Inside a robot joint, this tube turns with the output and guards the wires from the motor shaft round it. It also carries the output's angle back to a sensor disc. Positions are from its front stop.
- Hub: 14.08 mm bore from 0 to 6 mm, for bonding; the wires enter through an 11 mm hole.
- Motor shaft: 15 mm bore, 3,025 rpm.
- Lip seal that turns with that shaft, for a 14 mm journal: 9.7 to 12.7 mm. Its free lip is 13.6 mm across, and the tube is pushed in through it, rear end first.
- Plain bush in that shaft, 14.04 mm bore: 110.5 to 120.5 mm.
- Sensor disc: 13.2 mm bore with a flat 6.31 mm from the axis, 121.5 to 126 mm. It is taken off for service and must return to the same angle. An M2 set screw in the disc, opposite the flat at 123 mm, holds it and draws it onto the flat.
- Wires: a 5.8 mm bundle, twisting ±175°.
- Load: friction of seal and bush only.
- 6,000 a year.

A seal lip rubs here at π × 14 mm × 3,025 rpm = 2.2 m/s, so the surface under it must be hard and smooth. That points to steel: drawn C45 tube, turned at both ends, hardened under the seal and ground.

The outside is ground to 13.98 mm, which runs in the bush with little play and clears the motor shaft's bore by 0.5 mm all round. An 11 mm bore matches the hub's hole and leaves the wires room to twist. The wall is then 1.5 mm, enough for a tube that carries only friction.

At the rear the diameter steps down by 0.8 mm over the last 4.5 mm. The step is a stop for the sensor disc, and a flat 6.3 mm from the axis brings the disc back to its angle. The bore's rear mouth is chamfered 0.5 mm for the wires.

Bare, the step can cut the seal's lip when the tube is pushed in: it is square up to 13.68 mm, and the free lip is only 13.6 mm across. A chamfer that starts below the lip would leave the disc, whose bore is chamfered 0.1 mm, less than 0.1 mm of stop. So the tube goes in with a smooth cap over its rear end, 13.9 mm across at the step and tapering to 12 mm; it passes the bush with 0.07 mm all round and is pulled off at the rear, before the disc goes on.

The part in CadQuery (millimetres):

```python
"""Large wire tube."""

import cadquery as cq

RUN = 0.012
RIM_DEPTH = 5  # of the rim that centres a flange
RING_LAP = 0.5  # of the sliding ring on the housing's nose; pushed right back, it leaves the whole seam open for the spanner
LIP_GAP, LIP, LIP_STEP = 0.1, 0.8, 0.3  # a flange's lip: clear of the rim, its thickness, and the step that centres the sliding ring
SPANNER_LANE = 5
RING_TRACK = RIM_DEPTH + LIP_GAP + LIP  # from the coupling face
HEAD_SEAT = RING_TRACK + LIP_STEP  # the washers' tops
NOSE = LIP_STEP + SPANNER_LANE + RING_LAP  # of a housing: as long as the sliding ring


class Module:
    """The sizes that follow from those of a module."""

    def __init__(m):
        m.mouth = -m.front - NOSE
        m.face = m.mouth - SPANNER_LANE - HEAD_SEAT  # the output flange's face
        m.deck = m.rib_back + m.bearing_width + m.web  # top of the rear plate's bosses
        m.encoder_z = m.deck + m.spacer
        m.code_top = m.encoder_z - 1.5


class Large(Module):
    front = 60.5
    rib_back, web = 20, 4
    bearing_width = 7
    tube_r, tube_bore_r = 7, 5.5
    spacer = 20


LARGE = Large()
DISC_STEP = 0.4  # a tapered cap covers it while the tube is pushed through the seal
DISC_SEAT = 4.5
DISC_FLAT = 0.3


def wire_tube_section(m):
    """The tube's half section as (r, z) points, with its chamfers."""
    end, journal, seat = m.code_top + 1 - m.face - 2, m.tube_r - RUN, m.tube_r - DISC_STEP - RUN
    shoulder = end - DISC_SEAT
    return [
        (m.tube_bore_r, 0.3), (m.tube_bore_r + 0.3, 0),
        (journal - 0.3, 0), (journal, 0.3),
        (journal, shoulder - 0.15), (journal - 0.15, shoulder),
        (seat, shoulder),
        (seat, end - 0.2), (seat - 0.2, end),
        (m.tube_bore_r + 0.5, end), (m.tube_bore_r, end - 0.5),
    ]


def tube_flat(m):
    return m.tube_r - DISC_STEP - DISC_FLAT


m = LARGE

section = wire_tube_section(m)
flat = (
    cq.Workplane("XY")
    .box(5, 20, 20, centered=(False, True, False))
    .translate((tube_flat(m), 0, section[6][1]))
)
result = (
    cq.Workplane("XZ")
    .polyline(section)
    .close()
    .revolve(360, (0, 0, 0), (0, 1, 0))
    .cut(flat)
)
```
